The stem joins a carbon rod, which carries a GPS receiver, to a folding hinge on a quadcopter. Quantity: 5,000 a year.

Distances are up from the hinge's axis, with the mast upright.
- Hinge: an M2.5 screw in a fork with a slot 4 mm wide. The slot's floor is 3 mm below the axis, the fork's top 7.5 mm above it, and its body reaches 6 mm out to each side along the slot. The stem must turn 90° both ways.
- A nut with an M7 x 1 thread locks the mast. Locked, its thread spans 9.5 to 19 mm. To free the hinge it backs off 6 mm, and it should stay on the stem.
- Rod: 4 mm, glued in, its lower end 11 mm up.
- Load: a 10 N knock, 169 mm up, from any side.

One small part has to be hinge tongue, screw and socket at once. Turning from 6061-T6 gives the thread and socket on one axis, and two milled flats make the tongue.

The tongue is 3.9 mm thick for the 4 mm slot. Its end is a ball of 3 mm radius about the hinge, so it turns without lifting off the slot's floor. The flats run 9 mm up, past both the fork's top and its sides, so the full round never jams in the slot when folded.

The M7 thread runs from 10 to 18.5 mm. With the nut backed off 6 mm, 3 mm of thread still holds it.

The socket is 4.05 mm wide and 7.5 mm deep, which leaves a thin glue film. If the nut gives no help, the weakest section is the tongue at the fork's top, knocked across its flats: 10 N x 161.5 mm / 13.1 mm³ is about 123 MPa, against a yield of 276. The thread's core round the socket's floor comes next: 10 N x 158 mm / 14 mm³ is about 110 MPa.

The model, in CadQuery:

```python
"""Mast stem, upright. z = 0 is 6.5 mm below the hinge's axis, which runs along x."""

import math
import cadquery as cq

HINGE_Z = 6.5
FORK_W = 4
STEM_D = 7
STEM_Z0 = 16.5
STEM_Z1 = 25
TONGUE_D = 6
STEM_FLAT_Z, TONGUE_W, HINGE_HOLE = 15.5, FORK_W - 0.1, 2.6
ROD_Z = 17.5
ROD_HOLE = 4.05


def make_mast_stem():
    r, thread = TONGUE_D / 2, STEM_D / 2
    mid = r * math.sqrt(0.5)
    stem = (
        cq.Workplane("XZ")
        .moveTo(0, HINGE_Z - r)
        .threePointArc((mid, HINGE_Z - mid), (r, HINGE_Z))
        .lineTo(r, STEM_Z0)
        .lineTo(thread, STEM_Z0 + 0.5)
        .lineTo(thread, STEM_Z1 - 0.6)
        .lineTo(thread - 0.6, STEM_Z1)
        .lineTo(ROD_HOLE / 2, STEM_Z1)
        .lineTo(ROD_HOLE / 2, ROD_Z)
        .lineTo(0, ROD_Z)
        .close()
        .revolve(360, (0, 0, 0), (0, 1, 0))
    )
    flats = (
        cq.Workplane("XY", origin=(0, 0, STEM_FLAT_Z))
        .pushPoints([(s * (TONGUE_W / 2 + r), 0) for s in (1, -1)])
        .rect(TONGUE_D, 2 * TONGUE_D)
        .extrude(-STEM_Z1)
    )
    hinge = (
        cq.Workplane("YZ", origin=(0, 0, HINGE_Z))
        .circle(HINGE_HOLE / 2)
        .extrude(TONGUE_D / 2, both=True)
    )
    return stem.cut(flats).cut(hinge)


result = make_mast_stem()
```
